Lift pads sometimes have to stand higher, to reach a frame behind a running board. A kit of three stacking spacers does this. The other two add 64 and 127 mm; this is the smallest.

It must fit, loosely and by hand:
- the arm's eye: a 36 mm hole, 25 mm thick;
- the sockets of the other spacers, 35 mm wide and 27 mm deep;
- on its own top, a pad or another spacer, with a peg 34.5 mm wide and 25 mm long under a shoulder at least 55 mm across.

Between them the three should give no step in height over 40 mm. Spare spacers stand in a rack with 36 mm holes 58 mm apart, 30 mm from a wall. The load is 16.7 kN in the proof test. Spacers get dropped, and lie about wet. Yearly need: 4,000.

A height between 24 and 40 mm keeps every step of the kit within 40 mm. I choose 38 mm, near the top of that range, for more total height. It leaves an 11 mm floor under a 27 mm socket.

Below is a peg of 34.5 x 25 mm, like those it must receive, so that it fits eye, rack and the other spacers alike. On top is a 35 mm socket, 2 mm deeper than the peg that enters it, so the load always rests on the rim and never on the peg's end. Peg and socket are chamfered, to go together by feel.

The body is 55 mm across. Neighbours in the rack stay 3 mm apart, and the wall is 2.5 mm away. Its 10 mm wall carries the load on the rim at 16.7 kN / 1,131 mm² = 15 MPa, so plain S235 will do. It is turned from a sawn blank and zinc plated.

CAD program (CadQuery, mm):

```python
"""Short adapter."""

import cadquery as cq

EYE_T = 25
STEM_D = 34.5
ADAPTER_D, ADAPTER_BORE, ADAPTERS = 55, 35, (127, 64, 38)  # they stack between eye and pad, and raise the pad


def turned(outline):
    """A round piece from its (diameter, z) corners."""
    return (
        cq.Workplane("XZ")
        .polyline([(d / 2, z) for d, z in outline])
        .close()
        .revolve(360, (0, 0, 0), (0, 1, 0))
    )


height = ADAPTERS[2]

result = turned([
    (0, -EYE_T), (STEM_D - 3, -EYE_T), (STEM_D, 1.5 - EYE_T), (STEM_D, 0),
    (ADAPTER_D, 0), (ADAPTER_D, height - 1), (ADAPTER_D - 2, height),
    (ADAPTER_BORE + 2, height), (ADAPTER_BORE, height - 1),
    (ADAPTER_BORE, height - EYE_T - 2), (0, height - EYE_T - 2),
])
```
